A rover's rear axle steers by swinging about a vertical pivot under the hull. This is the pivot. Heights are from the top of the steel fork below it.

- The fork bolts on with four M5 screws on a 44 mm circle.
- Bearings of 20 mm bore stand at 20 to 27 and 41 to 48. The part must slide into them.
- A 22 mm lip seal runs at 10.7 to 17.7. The fixed housing starts at 10. The heads of its six M5 screws hang down to 5, outside a 65.5 mm circle.
- An encoder ring, 15 mm bore and 18 mm high, stands at 52.5.
- An 8 mm dowel, 25 mm from the axis, stands up into the housing's stop slot. It takes 670 N at full lock.
- Two 4 mm motor leads pass through the middle; a 6.5 mm plug must pass beside one of them.
- Load: 90 N upwards, 15.5 N m of bending. When the rover is lifted, the axle hangs from this part.
- Mud and water below the seal. A rubber plug, 10 mm long, closes the top end of the bore round the leads. Yearly need: 200.

The leads set the bore: 6.5 + 4 = 10.5 mm, so it is 11 mm. In the 20 mm journal that leaves a section modulus of 714 mm³, and 15.5 N m gives 22 MPa. At full lock the dowel's 670 N acts at about 13, which is 10.5 mm below the middle of the lower bearing, and adds up to 7 N m: 22.5 N m gives 32 MPa, and 303 yields at about 190 MPa. Stainless 303 is chosen for the seal's running surface and for easy turning.

The outside steps down upwards, so everything slides on from the top:
- a 64 mm flange, 8 mm thick, which stays 2 mm below the housing and 0.75 mm inside its screw heads, and holds the four M5 threads and the reamed dowel hole
- a 22 mm land for the seal, whose shoulder carries the lower bearing
- a 19.99 mm journal, a sliding fit in both bearings, with a circlip groove at 48 that holds the axle when it hangs
- a 15 mm neck for the encoder ring, with 2 mm of wall.

Both bore ends are eased for the leads. Journals, land and bore are cut in one chucking, so they run true to each other.

The part in CadQuery (millimetres):

```python
"""Spindle."""

import cadquery as cq

HULL_WALL = 4.5
STEER_SEAT_Z = 170
BEARING_ID = 20
BEARING_W = 7
SLIDING_JOURNAL_D = 19.99
CLIP_SLOT = 1.3
SHAFT_CLIP_D = 19
FORK_Z = 150
SPINDLE_FLANGE, SPINDLE_FLANGE_T, SPINDLE_PCD, SPINDLE_LAND, SPINDLE_BORE, SPACER_L = 64, 8, 44, 22, 11, 14
LOWER_BEARING_Z = STEER_SEAT_Z
UPPER_BEARING_Z = LOWER_BEARING_Z + BEARING_W + SPACER_L
STOP_R = 25
STOP_D = 8
SENSOR_POST = 28
SENSOR_BORE = 15
SENSOR_H = 18
SENSOR_Z = STEER_SEAT_Z + HULL_WALL + SENSOR_POST

LAND_TOP, JOURNAL_TOP, SPINDLE_L = LOWER_BEARING_Z - FORK_Z, SENSOR_Z - FORK_Z, SENSOR_Z + SENSOR_H + 1 - FORK_Z

outside = [
    (SPINDLE_FLANGE / 2 - 0.5, 0),
    (SPINDLE_FLANGE / 2, 0.5),
    (SPINDLE_FLANGE / 2, SPINDLE_FLANGE_T - 0.5),
    (SPINDLE_FLANGE / 2 - 0.5, SPINDLE_FLANGE_T),
    (SPINDLE_LAND / 2, SPINDLE_FLANGE_T),
    (SPINDLE_LAND / 2, LAND_TOP - 0.8),
    (SPINDLE_LAND / 2 - 0.3, LAND_TOP),
    (SLIDING_JOURNAL_D / 2, LAND_TOP),
    (SLIDING_JOURNAL_D / 2, JOURNAL_TOP - 0.8),
    (BEARING_ID / 2 - 0.4, JOURNAL_TOP),
    (SENSOR_BORE / 2 - 0.01, JOURNAL_TOP),
    (SENSOR_BORE / 2 - 0.01, SPINDLE_L - 0.4),
    (SENSOR_BORE / 2 - 0.4, SPINDLE_L),
]
inside = [
    (SPINDLE_BORE / 2 + 2, 0),
    (SPINDLE_BORE / 2, 2),
    (SPINDLE_BORE / 2, SPINDLE_L - 0.5),
    (SPINDLE_BORE / 2 + 0.5, SPINDLE_L),
]

groove = (
    cq.Workplane("XY", origin=(0, 0, UPPER_BEARING_Z + BEARING_W - FORK_Z))
    .circle((BEARING_ID + 1) / 2)
    .circle(SHAFT_CLIP_D / 2)
    .extrude(CLIP_SLOT)
)
screw_holes = (
    cq.Workplane("XY", origin=(0, 0, -1))
    .polarArray(SPINDLE_PCD / 2, 45, 360, 4)
    .circle(5 / 2)
    .extrude(SPINDLE_FLANGE_T + 2)
)
stop_hole = (
    cq.Workplane("XY", origin=(0, 0, -1))
    .center(0, STOP_R)
    .circle((STOP_D - 0.03) / 2)
    .extrude(SPINDLE_FLANGE_T + 2)
)

result = (
    cq.Workplane("XZ")
    .polyline(outside + inside[::-1])
    .close()
    .revolve(360, (0, 0, 0), (0, 1, 0))
    .cut(groove)
    .cut(screw_holes)
    .cut(stop_hole)
)
```
